- Passes a turbine's drive on to a pool cleaner's wheel shafts.
- Runs on a fixed 4 mm steel pin between two walls 19 mm apart. Datum: the inner wall's face.
- Driven by a 16-tooth pinion, from 9 to 17 mm, on an axis 26.25 mm behind.
- Drives a 24-tooth gear, from 10 to 17.2 mm, on an axis 31.25 mm ahead. All three axes lie in one plane. Module 1.25, pressure angle 25 degrees.
- A wheel 40 mm across turns on the pinion's axis, from 1 to 9 mm.
- With a road wheel jammed, each mesh carries 76 N. Normal speed is 116 rpm.
- Water with grit, no grease.
- 20,000 a year, threaded on its pin by hand.

Both centre distances give the same answer: 26 teeth. The teeth stand from 10 to 17.2 mm, in line with the gear that they drive.

The 40 mm wheel beside them leaves only 6.25 mm to the pin's axis. A long slim hub, 8.6 mm across at most, passes it with nearly 2 mm to spare. The hub is 18.2 mm long, so it keeps the gear upright on its pin and floats 0.8 mm between the walls.

In the jam both tooth forces push the same way, so the pin takes 152 N. Over 4 × 16 mm of bore that is about 2.4 MPa on average. The teeth sit 4 mm outward of the bore's middle, so its outer end takes about 6 MPa, still easy for acetal on wet steel. The bore is 4.25 mm, with a lead-in at each end for threading.

The gear is moulded and filled through the hub, so that it shrinks evenly and stays round. A 2.4 mm web and a 2.2 mm rim under the roots keep the walls alike.

The model, in FreeCAD:

```python
"""Idler gear. Its long hub passes the 40 mm wheel. z = 0 is the hub's inner end, 0.4 mm out from the inner wall's face."""

import FreeCAD as App
import Part
from FreeCAD import Vector
from math import acos, cos, degrees, pi, radians, sin, tan

WALL = 2.5
PLAY = 0.25
PRESSURE_ANGLE = radians(25)
DRIVE_M = 1.25
SECOND_W = 7.2
IDLER_TEETH = 26
INNER_RAIL = 31.5
DRIVE_RAIL = 53
GEAR_X = INNER_RAIL + WALL + 0.4
SECOND_X = 44  # inner face of the idler's teeth and of the 24-tooth gear
TRANSFER_PIN_D = 4


def post(r0, z0, r1, z1):
    """A cone or cylinder along z."""
    if r0 == r1:
        return Part.makeCylinder(r0, z1 - z0, Vector(0, 0, z0))
    return Part.makeCone(r0, r1, z1 - z0, Vector(0, 0, z0))


def bore(r, z0, z1, lead=0.4):
    """A bore along z with a lead-in of this length at each end."""
    mouth = r + min(lead, 0.4)
    middle = post(r, z0 + lead, r, z1 - lead)
    return middle.multiFuse([post(mouth, z0, r, z0 + lead), post(r, z1 - lead, mouth, z1)])


def polar(r, angle, z=0):
    return Vector(r * cos(radians(angle)), r * sin(radians(angle)), z)


def tooth_wire(module, teeth, z=0, thin=0.1, tip=1, root=1.25):
    """Involute teeth, each thinned by so many modules for backlash. The first lies on x."""
    pitch = module * teeth / 2
    base, low, high = pitch * cos(PRESSURE_ANGLE), pitch - root * module, pitch + tip * module

    def half(r):
        angle = acos(min(base / r, 1))
        return degrees((pi / 2 - thin) / teeth + tan(PRESSURE_ANGLE) - PRESSURE_ANGLE - tan(angle) + angle)

    radii = [low, pitch, high]
    flanks = []
    for k in range(teeth):
        middle = 360 * k / teeth
        flanks.append([polar(r, middle - half(r), z) for r in radii])
        flanks.append([polar(r, middle + half(r), z) for r in radii[::-1]])

    edges = []
    for flank, following in zip(flanks, flanks[1:] + flanks[:1]):
        edges.append(Part.Arc(*flank).toShape())
        edges.append(Part.LineSegment(flank[-1], following[0]).toShape())
    return Part.Wire(edges)


def toothed(module, teeth, z0, z1):
    return Part.Face(tooth_wire(module, teeth, z0)).extrude(Vector(0, 0, z1 - z0))


TRANSFER_L = DRIVE_RAIL - GEAR_X - 0.4
PIN_BORE = (TRANSFER_PIN_D + PLAY) / 2
IDLER_FACE = SECOND_X - GEAR_X


def hollow(inner, outer, face, floor):
    """A ring cored from a gear's face down to its web."""
    return post(outer - 0.1, floor, outer, face).cut(post(inner + 0.1, floor, inner, face))


def rim_under(teeth):
    return DRIVE_M * (teeth / 2 - 1.25) - 2.2


hub, top = PIN_BORE + 2, IDLER_FACE + SECOND_W
gear = toothed(DRIVE_M, IDLER_TEETH, IDLER_FACE, top)
gear = gear.cut(hollow(hub, rim_under(IDLER_TEETH), top, IDLER_FACE + 2.4))
gear = gear.multiFuse([post(hub, 0, hub + 0.15, IDLER_FACE), post(hub, top, hub, TRANSFER_L)]).removeSplitter()
gear = gear.cut(bore(PIN_BORE, 0, TRANSFER_L, 1))

result = gear
Part.show(result)
```
